A robot's upper arm is an aluminium tube of Ø98 x 5 mm, and at each end a part is needed that connects it to a joint and can be undone there; that makes 120 a year. From the joint's end face, the joint offers a Ø90 socket 9 mm deep, twelve M4 x 10 screws that come in radially 4.5 mm below the face and reach 7.6 mm past the socket's wall, and in its floor, 41 mm off the axis and midway between two screws, a Ø3.05 hole 4.5 mm deep for a Ø3 x 8 dowel that is pressed into the part; the joint's outside is Ø105, and the tube begins 11 mm above the face. The arm bends it with up to 200 N m, a flat bundle of cables about 14 mm wide passes through the middle, and the outside is in plain view.

Everything but the holes is round, so it is turned from 6061-T6 tube, the same metal as the arm.

The spigot is Ø89.95 and 8.7 mm long. It stays 0.3 mm off the socket's floor, so only the collar seats and the arm's length is set by one face. Its wall runs in to a Ø65 bore, which leaves room for twelve blind M4 threads 9 mm deep and plenty for the cables.

The collar starts at the joint's Ø105 and tapers to the tube's Ø98 within its 11 mm.

A sleeve of Ø88.9 x 25 mm is bonded into the tube, which is bored to Ø89 for it. Under 200 N m the glue sees 200,000 / (π x 44.45² x 25) ≈ 1.3 MPa. A Ø4 pin through tube and sleeve sets the angle while it cures.

The part in FreeCAD (millimetres):

```python
"""Upper tube end. Bonded into an arm tube, where a pin clocks it; its spigot centres it in a joint's socket and stays clear of the floor. Its collar alone seats,
and blends a thicker branch into the tube."""

import math
import FreeCAD as App
import Part
from FreeCAD import Vector

DOWEL_D = 3
SOCKET_PLAY = 0.05
PIN_PRESS = 0.02
SPIGOT_RELIEF = 0.3
UPPER_TUBE_D = 98
SLEEVE = 25
SEAT_WALL, SLEEVE_PLAY, TUBE_PIN = 4.5, 0.1, (4, 8)  # the arm tubes' bored ends and their pins

branch_r, collar = 52.5, 11
socket_d, socket = 90, 9
dowel_r, radial = 41, (4, 10, 12)
pin_angle = 0
PITCH = {4: 0.7}


def sin(angle):
    return math.sin(math.radians(angle))


def cos(angle):
    return math.cos(math.radians(angle))


def axial(points, z, way=-1):
    return [(Vector(x, y, z), Vector(0, 0, way)) for x, y in points]


def spokes(r, angles, z):
    return [(Vector(r * cos(a), r * sin(a), z), Vector(-cos(a), -sin(a), 0)) for a in angles]


def pilot(d, depth, kind):
    """Diameter and depth of the drill that goes before a tap or reamer."""
    if kind == "tap":
        return round((d - PITCH[d]) * 20 + 0.01) / 20, depth + 2 * PITCH[d]
    return round(d - 0.21, 1), depth + 0.8


def drill(part, *patterns):
    """Cuts patterns of holes into the part that is being built."""
    tools = []
    for places, d, depth, kind, blind in patterns:
        for point, way in places:
            tools.append(Part.makeCylinder(d / 2, depth, point, way))
            if blind:
                pilot_d, pilot_depth = pilot(d, depth, kind)
                tools.append(Part.makeCylinder(pilot_d / 2, pilot_depth, point, way))
    return part.cut(tools)


def chamfered(profile):
    """The corners (r, z) of a turned profile; a third number is the chamfer at that corner."""
    out = []
    for before, here, after in zip(profile[-1:] + profile[:-1], profile, profile[1:] + profile[:1]):
        if len(here) == 2:
            out.append(here)
            continue
        for other in (before, after):
            f = here[2] / math.dist(here[:2], other[:2])
            out.append((here[0] + (other[0] - here[0]) * f, here[1] + (other[1] - here[1]) * f))
    return out


def half_section(profile):
    points = [Vector(r, 0, z) for r, z in chamfered(profile)]
    return Part.Face(Part.makePolygon(points + points[:1]))


d = UPPER_TUBE_D
spigot, sleeve, bore = (socket_d - SOCKET_PLAY) / 2, (d - SLEEVE_PLAY) / 2 - SEAT_WALL, socket_d / 2 - radial[1] - 2.5
step, low, top = branch_r - d / 2, SPIGOT_RELIEF - socket, collar + SLEEVE
profile = [
    (bore, low, 0.5), (spigot, low, 0.5), (spigot, 0),
    (branch_r, 0, 0.4), (branch_r, collar - step), (d / 2, collar),
    (sleeve, collar), (sleeve, top, 0.8), (sleeve - 3.5, top, 0.3), (sleeve - 3.5, 6), (bore, 6),
]

size, length, count = radial
socket_angles = [(90 + 360 * (k + 0.5) / count) % 360 for k in range(count)]
radial_screws = (spokes(socket_d / 2, socket_angles, -socket / 2), size, length - 1, "tap", True)
clocking_dowel = (axial([(0, dowel_r)], low, 1), DOWEL_D - PIN_PRESS, 4.5, "ream", True)
tube_pin = (spokes(d / 2 - SEAT_WALL, [pin_angle], collar + SLEEVE / 2), TUBE_PIN[0] + 0.02, 4, "ream", False)

end = half_section(profile).revolve(Vector(0, 0, 0), Vector(0, 0, 1), 360)
end = drill(end, radial_screws, clocking_dowel, tube_pin)

result = end.removeSplitter()
Part.show(result)
```
